- Body of a right-angle 1,000 V plug: insulates the contacts, carries latch and gland.
- Datum: plane of the socket's mouth, on its axis.
- Socket: 18.4 mm outside at its lip, 2.5 long; behind that a 16 mm groove, 2.8 long, for the latch; then under 18.6 as far as 8 mm from the mouth. Bore 14.2 for 8.2 mm, then 12.4 down to 17.3, with six keys 1.3 wide at radius 5.5 and a 6 mm pin on the axis.
- Contact sleeve: 9 mm across, from 13 mm inside the socket to 1 mm behind the plane; riveted through the terminal, with a 7 mm head that ends 5.75 mm behind.
- Cable terminal: 10 mm across, axis 0.75 mm behind, leaving sideways; half-round out to 20 mm from the socket's axis, round to 45.
- Latch button: 5.8 x 9.4 mm, centred 3.5 mm in front and 11.9 towards the cable; slides 1.8 mm crosswise, hook under the socket.
- Return spring: 3.4 mm across, under the button, 11.7 mm towards the cable; its foot is 10.1 mm below the axis.
- Nose seal: silicone, between the contact's cover and the socket's 14.2 mm bore; held by two barbed tags, 2.2 x 0.8 mm, that pass 6.6 mm above and below the axis and hook 1.6 mm behind the plane.
- Gland nut: M16 x 1.5, with a 14 x 1.5 O-ring in its 16.6 mm mouth.
- At least 0.8 mm insulation over live metal.
- Pull 150 N; V-0; 50,000 a year.

A seam over live copper would need its own seal, so the housing is one moulding round terminal and sleeve, in glass-filled PA6, V-0.

A well 18.7 mm across and 8 mm deep takes the socket. From its floor a nose 12.4 mm across covers the sleeve and runs 4 mm past its mouth, which keeps fingers off. Six flared grooves in the nose take the keys and set the cable's direction. Under them about 0.9 mm of nylon is left over the sleeve.

The button's pocket lies beside the well and opens into it, in front of the half-round terminal, with 1.3 mm of nylon between. A slot under the well lets the hook through and drains it.

The neck is 9 mm long, with the thread outside and the O-ring groove behind it. At the thread's root its wall is about 2.1 mm.

The back is cored out to avoid thick nylon. Slides form the nose and well, the back and the neck's end.

CAD program (FreeCAD, mm):

```python
"""Plug housing.

The origin is on the socket's axis in the plug's front face, 8 mm in front of the brief's datum.
x runs to the back, the cable leaves toward -y and the button is pressed toward -z.
"""

import FreeCAD as App
import Part
from FreeCAD import Vector
from math import radians, sqrt, tan

DRAFT = 0.6
SLOPE = tan(radians(DRAFT))
PLAY = 0.15  # a side, between mouldings
LIP_D = 18.4
LIP_W = 2.5
KEYS = 6
KEY_W = 1.3
KEY_R = 5.5
KEY_LEAD = 1.2
HEAD_W, HEAD_T, HEAD_L = 22, 15.5, 23
NECK_X, FLARE_Y, CORNER_Y = 8.75, -16, -18.8
PAD_D, PAD_H = 18.6, 1.4
RIB_X, RIB_PITCH, RIB_R, RIB_TAILS = 7, 3, 0.5, (0.5, 0.5, 17.5)
PANEL_Y, PANEL_PITCH, LABEL_Y = -13, 10, -19.2
CORE_X, CORE_R, CORE_Y, CORE_PITCH, CORE_SPAN, CORE_PIN_Y = 9.5, 7.3, -10.5, 6.8, 15.4, -19.4
WELL_D, WELL_L = LIP_D + 2 * PLAY, 8
NOSE_D, NOSE_L, NOSE_BORE, KEY_FLARE = 12.4, 9, 7, 0.6
STRETCH = 0.15
TAG_R, TAG_W, TAG_T = 6.6, 2.2, 0.8  # the nose seal's two barbed tags go through the well's floor
NECK_SEAT = 14.2
NECK_LAND = 0.6
NECK_SEAT_END = 2.5
THREAD_D, THREAD_P, NECK_L = 16, 1.5, 9  # M16 x 1.5, ISO 261; four turns engage
NECK_END = -HEAD_L - NECK_L
BUTTON_X = 4.5
BUTTON_Y = -11.9
BUTTON_W = 5.8
BUTTON_L = 9.4
BUTTON_FOOT = -8
STROKE = 1.8
HEEL = 1.2
DISH = 0.8
FLOOR_Z = BUTTON_FOOT - STROKE
BUTTON_FRONT = BUTTON_X - BUTTON_W / 2
WINDOW_Y, WINDOW_W, WINDOW_TOP, WINDOW_H = -14.4, 3, 6, 4.3
CATCH_X = WELL_L - LIP_W - 0.3
HOOK_Y, HOOK_L, HOOK_W = -3.1, 5, CATCH_X - BUTTON_FRONT  # the catch reaches 70 degrees round, under the lip
SHIFT, GUIDE = 3.3, 1.2  # the button goes in SHIFT back, past the nose, then forward into guides GUIDE deep
SPRING_Y, SPRING_Z = -11.7, FLOOR_Z - 0.3
SPRING_D = 3.4
CRIMP_D, CRIMP_END = 10, -45
TONGUE_X, TONGUE_Y, TONGUE_BEVEL, EYE_T, EYE_Y = 9, -20, 2.5, 3.25, -4.5
SPIGOT_D, INTERFERENCE, RIVET_D, RIVET_H = 5, 0.04, 7, 1.5
SLEEVE_D, SLEEVE_X = 9, -5
NUT_MOUTH = 19.2

ORIGIN, X, Y, Z = Vector(0, 0, 0), Vector(1, 0, 0), Vector(0, 1, 0), Vector(0, 0, 1)


def polygon(*points):
    """A closed wire through points."""
    points = [Vector(*p) for p in points]
    return Part.makePolygon(points + points[:1])


def turned(axis, *points):
    """The outline through points (x, y), revolved about an axis through the origin."""
    return Part.Face(polygon(*[(x, y, 0) for x, y in points])).revolve(ORIGIN, axis, 360)


def outline(z, *corners):
    """A wire at height z round square corners (x, y, radius)."""
    bends = []
    for k, (x, y, radius) in enumerate(corners):
        corner = Vector(x, y, z)
        before, after = corners[k - 1], corners[(k + 1) % len(corners)]
        back = (Vector(before[0], before[1], z) - corner).normalize()
        ahead = (Vector(after[0], after[1], z) - corner).normalize()
        middle = corner + (back + ahead) * (radius * (1 - sqrt(0.5)))
        bends.append((corner + back * radius, middle, corner + ahead * radius))
    edges = []
    for k, (start, middle, end) in enumerate(bends):
        edges.append(Part.LineSegment(bends[k - 1][2], start).toShape())
        if corners[k][2] > 0:
            edges.append(Part.Arc(start, middle, end).toShape())
    return Part.Wire(edges)


def tapered_block(x, y, z, length, width, height, taper, radius=0):
    """A block centred on (x, y) that narrows from z to z + height."""
    sections = []
    for level, inset in ((z, 0), (z + height, abs(height) * tan(radians(taper)))):
        a, b, r = length / 2 - inset, width / 2 - inset, max(radius - inset, 0)
        sections.append(outline(level, (x - a, y - b, r), (x + a, y - b, r), (x + a, y + b, r), (x - a, y + b, r)))
    return Part.makeLoft(sections, True, True)


def slot_core(length, width):
    """A drafted core from the back to CORE_X, long in Z."""
    sections = []
    for x, inset in ((2 * NECK_X, 0), (CORE_X, (2 * NECK_X - CORE_X) * SLOPE)):
        r, z = width / 2 - inset, (length - width) / 2
        a, b, c, d = Vector(x, r, -z), Vector(x, r, z), Vector(x, -r, z), Vector(x, -r, -z)
        sections.append(Part.Wire([
            Part.LineSegment(a, b).toShape(),
            Part.Arc(b, Vector(x, 0, z + r), c).toShape(),
            Part.LineSegment(c, d).toShape(),
            Part.Arc(d, Vector(x, 0, -z - r), a).toShape(),
        ]))
    return Part.makeLoft(sections, True, True)


def keys(*sections):
    """A ring of keys or keyways through sections (x, inner radius, width)."""
    key = Part.makeLoft([
        polygon((x, radius, -width / 2), (x, radius + 1.5, -width / 2), (x, radius + 1.5, width / 2), (x, radius, width / 2))
        for x, radius, width in sections
    ], True, True)
    return [key.rotated(ORIGIN, X, k * 360 / KEYS) for k in range(KEYS)]


def thread_groove():
    """One turn of the ISO 68 groove, with the allowance of class 6e."""
    root, crest = THREAD_D / 2 - 0.54 * THREAD_P - 0.04, THREAD_D / 2 + 0.03
    narrow = THREAD_P / 8
    wide = narrow + (crest - root) * tan(radians(30))
    profile = polygon((root, 0, -narrow), (crest, 0, -wide), (crest, 0, wide), (root, 0, narrow))
    return Part.makeHelix(THREAD_P, THREAD_P, THREAD_D / 2).makePipeShell([profile], True, True)


def well():
    """The room for the socket's barrel in the plug's front."""
    return Part.makeCone(WELL_D / 2 + WELL_L * SLOPE, WELL_D / 2, WELL_L, ORIGIN, X)


def button_pocket():
    gap = 2 * (PLAY + (HEAD_W / 2 - BUTTON_FOOT) * SLOPE)
    back, top = WINDOW_Y - PLAY, BUTTON_FOOT + GUIDE
    sections = []
    for z, inset in ((HEAD_W / 2, 0), (FLOOR_Z, (HEAD_W / 2 - FLOOR_Z) * SLOPE)):
        side, r = gap / 2 - inset, 0.8 - inset
        x1, x2 = BUTTON_FRONT - side, BUTTON_X + BUTTON_W / 2 + side
        y1, y2 = BUTTON_Y - BUTTON_L / 2 - HEEL - side, BUTTON_Y + BUTTON_L / 2 + side
        hook_x, hook_y = CATCH_X + side, HOOK_Y - SHIFT + side  # way in for the hook
        sections.append(outline(z, (x1, y1, r), (x2, y1, r), (x2, y2, r), (hook_x, y2, 0), (hook_x, hook_y, 0), (x1, hook_y, 0)))
    room = Part.makeLoft(sections, True, True)
    # a slope leads the button's foot forward and then backs it
    slope = Part.Face(polygon((0, back + 0.03, FLOOR_Z), (0, back, top), (0, back - 4, top + 4), (0, back - 4, FLOOR_Z)))
    room = room.cut(slope.extrude(X * WELL_L))
    # way through it for the spring
    way = tapered_block(BUTTON_X, WINDOW_Y, top + 4, SPRING_D + 0.4, 5.2, FLOOR_Z - top - 4, DRAFT)
    # spring seat
    seat_r, seat_h = SPRING_D / 2 + 0.4, FLOOR_Z - SPRING_Z
    seat = Part.makeCone(seat_r, seat_r - seat_h, seat_h, Vector(BUTTON_X, SPRING_Y, FLOOR_Z), -Z)
    return room.fuse(way).fuse(seat).removeSplitter()


def hook_slot():
    """Guides the button's hook under the well, and drains it"""
    return tapered_block(CATCH_X - HOOK_W / 2, HOOK_Y - HOOK_L / 2, -HEAD_W / 2,
                         HOOK_W + 2 * PLAY, HOOK_L + 4 * PLAY, HOOK_L, DRAFT)


def terminal_blank():
    blank = turned(Y, (0, CRIMP_END), (CRIMP_D / 2 - 0.4, CRIMP_END), (CRIMP_D / 2, CRIMP_END + 0.4),
                   (CRIMP_D / 2, CRIMP_D / 2 - TONGUE_BEVEL), (CRIMP_D / 2 - TONGUE_BEVEL, CRIMP_D / 2), (0, CRIMP_D / 2))
    # half-round tongue behind the latch
    blank = blank.cut(Part.makeBox(CRIMP_D, -CRIMP_END, 2 * CRIMP_D,
                                   Vector(TONGUE_X - NECK_X - CRIMP_D, TONGUE_Y, -CRIMP_D)))
    # flat for the rivet's head
    return blank.cut(Part.makeBox(CRIMP_D, -CRIMP_END, 2 * CRIMP_D,
                                  Vector(TONGUE_X - NECK_X + EYE_T, EYE_Y, -CRIMP_D)))


def contact_room():
    """What terminal and sleeve take up in the plug's moulding."""
    # the sleeve's spigot is pressed through the terminal's eye and riveted over
    length, spigot = TONGUE_X - SLEEVE_X, (SPIGOT_D + INTERFERENCE) / 2
    head, end = length + EYE_T, length + EYE_T + RIVET_H
    sleeve = turned(X, (0, 0), (end, 0), (end, spigot), (end - 0.5, RIVET_D / 2), (head, RIVET_D / 2), (head, spigot),
                    (length, spigot), (length, SLEEVE_D / 2), (0, SLEEVE_D / 2))
    terminal = terminal_blank().translated(Vector(NECK_X, 0, 0))
    return terminal.fuse(sleeve.translated(Vector(SLEEVE_X, 0, 0))).removeSplitter()


half, shoulder = HEAD_W / 2, NUT_MOUTH / 2
sides = Part.makePolygon([Vector(0, 0, -half), Vector(0, -HEAD_L, -half), Vector(0, -HEAD_L, half), Vector(0, 0, half)])
front = Part.Arc(Vector(0, 0, half), Vector(0, half, 0), Vector(0, 0, -half)).toShape()
housing = Part.Face(Part.Wire(sides.Edges + [front])).extrude(X * (2 * NECK_X))
# the back flares out to the neck
flare = Part.Face(polygon((2 * NECK_X, CORNER_Y, -HEAD_W), (2 * NECK_X, HEAD_W, -HEAD_W),
                          (HEAD_T, HEAD_W, -HEAD_W), (HEAD_T, FLARE_Y, -HEAD_W)))
housing = housing.cut(flare.extrude(Z * (2 * HEAD_W)))
housing = housing.makeFillet(0.4, [e for e in housing.Edges
                                   if abs(e.CenterOfMass.x) < 0.001 and e.CenterOfMass.y > FLARE_Y])
housing = housing.makeFillet(0.8, [e for e in housing.Edges
                                   if abs(e.CenterOfMass.x - HEAD_T) < 0.1 and e.CenterOfMass.y > FLARE_Y + 1])
neck_base = Vector(NECK_X, -HEAD_L, 0)
# conical shoulder
housing = housing.cut(turned(Y, (shoulder, 0), (shoulder + 6, 0), (shoulder + 6, 5.5)).translated(neck_base))
# neck with its O-ring groove
neck = turned(Y, (0, 0), (0, -NECK_L), (THREAD_D / 2 - 0.9, -NECK_L), (THREAD_D / 2, 0.7 - NECK_L), (THREAD_D / 2, -NECK_SEAT_END - 0.1),
              (NECK_SEAT / 2, -NECK_SEAT_END), (NECK_SEAT / 2, -NECK_LAND), (THREAD_D / 2, -NECK_LAND), (THREAD_D / 2, 0))
housing = housing.fuse(neck.translated(neck_base))
# thumb pad
housing = housing.fuse(Part.makeCone(PAD_D / 2, PAD_D / 2 - PAD_H * tan(radians(10)), PAD_H, Vector(HEAD_T, 0, 0), X))
for k, tail in enumerate(RIB_TAILS):  # grip ribs round the head
    circle = Part.Circle(Vector(RIB_X + k * RIB_PITCH, 0, 0.1 - half), Y, RIB_R)
    section = Part.Face(Part.Wire(circle.toShape()))
    straight = section.extrude(Y * -tail)
    housing = housing.fuse([section.revolve(ORIGIN, X, 180), straight, straight.mirror(ORIGIN, Z)])
housing = housing.removeSplitter()

housing = housing.cut(well())
housing = housing.cut(button_pocket())
housing = housing.cut(hook_slot())
draft, way_r, way_w = NOSE_L * SLOPE, KEY_R - PLAY, KEY_W + 2 * PLAY
# nose: one unbroken wall from the well's floor to past the sleeve's mouth
nose = turned(X, (SLEEVE_X, 0), (WELL_L, 0), (WELL_L, NOSE_D / 2 + WELL_L * SLOPE), (0.4 - NOSE_L, NOSE_D / 2 - draft),
              (-NOSE_L, NOSE_D / 2 - 0.4), (-NOSE_L, NOSE_BORE / 2 + 0.05), (SLEEVE_X, NOSE_BORE / 2))
housing = housing.fuse(nose).removeSplitter()
housing = housing.cut(keys((-NOSE_L, way_r - 0.02, way_w + 2 * KEY_FLARE), (KEY_LEAD - NOSE_L, way_r, way_w),
                           (-0.6, way_r + draft, way_w - 2 * draft)))

# the pocket's dished mouth
housing = housing.cut(tapered_block(BUTTON_X + 0.3, BUTTON_Y - 0.3, half, BUTTON_W + 2.6, BUTTON_L + 3.8, -DISH, 25, 1.8))
# two sunk panels and a label field
ring = Part.makeCylinder(12, 0.3, ORIGIN, X)
for z in (-PANEL_PITCH / 2, PANEL_PITCH / 2):
    housing = housing.cut(Part.makeBox(0.3, 8, 7, Vector(0, PANEL_Y - 4, z - 3.5)).cut(ring))
housing = housing.cut(Part.makeBox(0.3, 2.4, 8.4, Vector(0, LABEL_Y - 1.2, -4.2)))
# window for the button's barb
housing = housing.cut(Part.makeBox(BUTTON_X, WINDOW_W, WINDOW_H, Vector(0, WINDOW_Y - WINDOW_W / 2, WINDOW_TOP - WINDOW_H)))

# coring in the back
depth = 2 * NECK_X - CORE_X
cores = [slot_core(4.6, 1.8).translated(Vector(0, CORE_R, 0)).rotated(ORIGIN, X, angle) for angle in (-90, -45, 0, 45, 90)]
for z in (-CORE_SPAN / 2, CORE_SPAN / 2):
    for y in (CORE_Y - CORE_PITCH / 2, CORE_Y + CORE_PITCH / 2):
        cores.append(slot_core(5.4, 2.6).rotated(ORIGIN, X, 90).translated(Vector(0, y, z)))
    cores.append(Part.makeCone(1.25, 1.25 - depth * SLOPE, depth, Vector(2 * NECK_X, CORE_PIN_Y, z), -X))
housing = housing.cut(cores)
# holes for the nose seal's tags
tag_w, tag_t = TAG_W + 0.1, TAG_T + 2 * STRETCH
for z in (-TAG_R - STRETCH - TAG_T / 2, TAG_R + STRETCH + TAG_T / 2):
    housing = housing.cut(Part.makeBox(CORE_X - WELL_L, tag_w, tag_t, Vector(WELL_L, -tag_w / 2, z - tag_t / 2)))
# dish in the thumb pad
housing = housing.cut(Part.makeCone(5.5, 5.5 - PAD_H * tan(radians(30)), PAD_H, Vector(HEAD_T + PAD_H, 0, 0), -X))
housing = housing.cut(contact_room())

# thread on the neck
groove = thread_groove()
turn = App.Rotation(X, -90) * App.Rotation(Z, 60)
housing = housing.cut([
    groove.transformed(App.Placement(Vector(NECK_X, NECK_END + (k - 1) * THREAD_P, 0), turn).toMatrix())
    for k in range(6)
])

result = housing
Part.show(result)
```
